- Sits between a locknut and the lower bearing on a vertical ball screw, and turns with them.
- Shaft: 20 mm. Its M20 x 1 thread ends 2 mm short of the bearing's face.
- Bearing: sealed 7204, inner ring 30 mm across at its face; the seal begins there and must not be touched.
- Locknut: 32 mm across at the face that presses.
- Upward pull of the screw passes through this part: 2.55 kN at peak, besides the nut's clamping force.
- A fixed lip of 40 mm bore surrounds it.
- One per machine, 300 machines a year.

The 32 mm nut would rub on the seal if it pressed on the bearing directly. It also needs some distance, because the thread stops 2 mm short of the bearing.

A plain ring solves both. At 28 mm outside it stays within the 30 mm inner ring, and at 3 mm thick it lets the nut clamp before it runs out of thread. The bore is 20.1 mm, an easy slip over the shaft.

The peak pull gives 2,550 N / 253 mm² = 10 MPa on the end faces. The nut's clamping force comes on top: even at 10 kN, the two together make 12,550 N / 253 mm² = 50 MPa, against a yield point of about 300 MPa for C45, so any steel will do. I turn it from C45 bar and blacken it. Edges are broken by only 0.3 mm, which keeps most of the face in contact.

The part in OpenSCAD (millimetres):

```openscad
// Screw spacer.

$fn = 96;

EDGE = 0.3;  // chamfer
THRUST = [20, 47, 14, 30];  // 7204: bore, outside, width, inner ring

outside = 28;
bore = THRUST[0] + 0.1;
height = 3;

// A turned ring, with each corner of its outside and bore chamfered.
module turn(outside, bore, height, edge) {
    ro = outside / 2;
    ri = bore / 2;
    rotate_extrude()
        polygon([
            [ri + edge, 0],
            [ro - edge, 0],
            [ro, edge],
            [ro, height - edge],
            [ro - edge, height],
            [ri + edge, height],
            [ri, height - edge],
            [ri, edge]
        ]);
}

turn(outside, bore, height, EDGE);
```
